This shaft works both sets of contacts in a transfer switch. It snaps round by 90 degrees in about 45 ms.

Distances run forward from the front face of the rear bush, which has a 16 mm bore and is 16 mm long. From 0 to 228 mm the shaft carries cams, a flywheel hub and, at the front end, the arm that drives it. All of these must turn with it, and they will be bored to suit. A loose spacer among them is 27 mm outside and needs at least 2.5 mm of wall. From 228 to 288 mm a gear's hub with a 16 mm bore turns freely on the shaft and supports it. At 304 to 310 mm sits a flat position flag that may never slip round.

The spring gives 35 N·m; a stalled motor can put 116 N·m through the arm. 200 a year.

Cams, hub and arm must turn with the shaft. Keys would mean a keyway in each, so I use hexagon bar: every piece gets a broached hole and slides on.

The spacer sets the size. With 2.5 mm of wall it can have a 22 mm bore, and a 19 mm hexagon measures 21.9 mm over its corners. At a stall its torsional stress is about 116 000/(0.188 × 19³) = 90 MPa, low for quenched and tempered 42CrMo4. The bar is bought in that state, so nothing warps after machining.

The hexagon is 228 mm long. Both ends are turned to 15.95 mm, which leaves 0.05 mm in the 16 mm bores. The rear shoulder runs against the bush.

At the front, two flats 10 mm apart and 6 mm long drive the flag, so it shows where the contacts really are. An M6 thread in the end, 14 mm deep, holds it on.

The model, in OpenSCAD:

```openscad
// Contact shaft. Hexagon bar with turned journals; z runs forward from its rear shoulder. The flag sits on the two flats.

$fn = 96;

DECK_PITCH = 90;
MAINS_Y = -40;
BASE_Y = MAINS_Y - DECK_PITCH / 2;
HEX = 19;
JOURNAL = 16;
JOURNAL_LENGTH = 16;
RUN_PLAY = 0.05;
CHAMFER = 0.5;
FLAG_T = 6;
FLAG_FLATS = 10;
FLAG_THREAD = 14;
SHAFT_Y = BASE_Y + 3;  // the hexagon's rear shoulder
ARM_Y = 146;
FLAG_Y = 228;
PITCH = 1;      // M6
TAP_DRILL = 5;  // M6
eps = 0.01;

end = FLAG_Y - SHAFT_Y;

module hexagon(flats) {
    circle(d = flats / cos(30), $fn = 6);
}

// A round bar from z0 to z1, chamfered at both ends.
module turned_bar(d, z0, z1, c) {
    r = d / 2;
    rotate_extrude()
        polygon([
            [0, z0], [r - c, z0], [r, z0 + c],
            [r, z1 - c], [r - c, z1], [0, z1]
        ]);
}

// Cutter for a tapped hole, down from z = 0; the drill goes three pitches deeper.
module blind_thread(d, length) {
    core = TAP_DRILL / 2;
    deep = length + 3 * PITCH;
    rotate_extrude()
        polygon([
            [0, eps], [0, -deep - core * tan(31)], [core, -deep],
            [core, -length], [d / 2, -length], [d / 2, eps]
        ]);
}

difference() {
    union() {
        turned_bar(JOURNAL - RUN_PLAY, -JOURNAL_LENGTH, end, CHAMFER);
        linear_extrude(ARM_Y - SHAFT_Y) hexagon(HEX);
    }

    // flats for the flag
    for (s = [-1, 1])
        translate([0, s * FLAG_FLATS, end - FLAG_T])
            linear_extrude(FLAG_T + eps)
                square([HEX, FLAG_FLATS], center = true);

    translate([0, 0, end]) blind_thread(6, FLAG_THREAD);
}
```
